An X-ray tube stands in a sealed housing with 660 cm³ of transformer oil. This part closes one end and lets the oil grow and shrink.

- Housing end, measured from the tube's axis: 90 wide from 45 below to 38 above, narrowing to 76 at 84 above, corners of radius 3.
- Opening: a circle of 77 on the axis and one of 65, 46 above it, joined by straight flanks.
- Six M4 screws: (±36, -36), (±39.5, 34) and (±31, 76). They clamp it under a metal frame with the same opening, 5 thick.
- Oil: filled at 20 °C without pressure; -25 °C in storage, 84 °C at most in use. It grows by about 0.075% per degree.
- Room to move: 35 cm³ outward to a vented lid, 23 cm³ inward to a perforated screen.
- No leaks.
- 600 a year.

Warming from 20 to 84 °C adds 660 x 0.00075 x 64 = 32 cm³, and cooling to -25 °C takes away 22. Both fit the room given, but only just, so the part must follow the oil almost to the lid and back. A flat sheet cannot. Held at its rim it bulges as a dome, which fills only about half the room: it meets the lid after some 17 cm³ and the screen after 11. Beyond that the oil's pressure climbs as it warms, and falls toward a vacuum as it cools, which can draw in air or open bubbles beside the high voltage.

So the sheet is moulded, of nitrile rubber, which stands mineral oil at these temperatures. Its rim is 1 thick and its flat middle 0.5, and between them a round-topped roll, 4 wide and 3 high, stands toward the lid. The roll keeps 0.5 clear of the frame, which can shift by 0.25 on its screws.

The middle has 5.3 to go to the lid and 3.5 to the screen. The roll's wall is 7.5 long from foot to foot, and the slope up to the lid takes 6.6, so the middle gets there without stretching. A half-round roll of the same width would be 2 high and let it rise only 3.8. On the way to the lid the middle's 59 cm² make room for 31.4 cm³ and the slope round them for 3.1, less the 2.0 that lie under the roll from the start: 32.5 cm³, for the 31.7 needed. Toward the screen it is 20.7 + 0.9 + 2.0 = 23.6 cm³, for 22.3. How much it resists near both ends is to be tested. It is relaxed at 20 °C, where the head is sealed.

The same sheet makes the seal. It covers the housing's whole end face, and the frame squeezes its rim from 1 to 0.8 mm, so no separate gasket is needed. The six holes are 4.5, to pass the screws without dragging the rubber.

The moulded sheet needs a tool. A flat one would simply be cut from sheet by laser, but that saving is no use if it can't follow the oil.

The model, in FreeCAD:

```python
"""Diaphragm."""

import math
import FreeCAD as App
import Part
from FreeCAD import Vector

CASE_X, CASE_Z, CASE_W, CASE_TOP_W, CASE_KNEE, CAVITY_D, RECEPTACLE_Z = (-53, 78.5), (-45, 84), 90, 76, 38, (77, 65), 46
RUBBER_T = 1
MIDDLE_T, ROLL_GAP, ROLL_W, ROLL_H = 0.5, 0.5, 4, 3  # the gap keeps the roll clear of the frame, which can shift on its screws
CLEAR = {3: 3.4, 3.5: 3.9, 4: 4.5, 5: 5.5, 6: 6.6, 8: 9, 10: 11}
SIDES = (1, -1)
CAP_HOLES = [(s * y, z) for y, z in ((36, -36), (39.5, 34), (31, 76)) for s in SIDES]


def cavity(x, inset=0):
    """The room round the tube and round the receptacle above it, as a face at x."""
    lean = (CAVITY_D[0] - CAVITY_D[1]) / 2 / RECEPTACLE_Z
    low, high = (d / 2 - inset for d in CAVITY_D)
    ends = [[Vector(x, s * r * math.sqrt(1 - lean ** 2), z + r * lean) for s in SIDES]
            for r, z in ((low, 0), (high, RECEPTACLE_Z))]
    return Part.Face(Part.Wire([
        Part.Arc(ends[0][0], Vector(x, 0, -low), ends[0][1]).toShape(),
        Part.LineSegment(ends[0][1], ends[1][1]).toShape(),
        Part.Arc(ends[1][1], Vector(x, 0, RECEPTACLE_Z + high), ends[1][0]).toShape(),
        Part.LineSegment(ends[1][0], ends[0][0]).toShape(),
    ]))


def case_outline(x):
    half = [(CASE_W / 2, CASE_Z[0]), (CASE_W / 2, CASE_KNEE), (CASE_TOP_W / 2, CASE_Z[1])]
    points = [Vector(x, y, z) for y, z in half + [(-y, z) for y, z in half[::-1]]]
    return Part.Face(Part.makePolygon(points + points[:1]))


def end_piece(x, thickness):
    """A flat piece on an end of the housing."""
    piece = case_outline(x).extrude(Vector(thickness, 0, 0))
    corners = [e for e in piece.Edges if abs(e.CenterOfMass.x - (x + thickness / 2)) < 1e-3]
    piece = piece.makeFillet(3, corners)
    holes = [Part.makeCylinder(CLEAR[4] / 2, thickness + 2, Vector(x - 1, y, z), Vector(1, 0, 0)) for y, z in CAP_HOLES]
    return piece.cut(holes)


def roll(wall):
    """The roll along the opening's edge as a solid ridge, or the hollow under it, set in by the wall."""
    x, height = CASE_X[1], ROLL_H - wall
    outer = cavity(x, ROLL_GAP + wall).extrude(Vector(height, 0, 0))
    inner = cavity(x - 1, ROLL_GAP + ROLL_W - wall).extrude(Vector(height + 2, 0, 0))
    ridge = outer.cut(inner)
    top = [e for e in ridge.Edges if abs(e.CenterOfMass.x - (x + height)) < 1e-3]
    return ridge.makeFillet(ROLL_W / 2 - wall - 0.1, top)


def make_diaphragm():
    # its flat middle moves toward the lid as the oil warms, and toward the perforated screen as it cools
    diaphragm = end_piece(CASE_X[1], RUBBER_T)
    recess = cavity(CASE_X[1] + MIDDLE_T, ROLL_GAP + ROLL_W / 2).extrude(Vector(RUBBER_T, 0, 0))
    diaphragm = diaphragm.cut(recess)
    diaphragm = diaphragm.fuse(roll(0)).removeSplitter()
    return diaphragm.cut(roll(MIDDLE_T)).removeSplitter()


result = make_diaphragm()
Part.show(result)
```
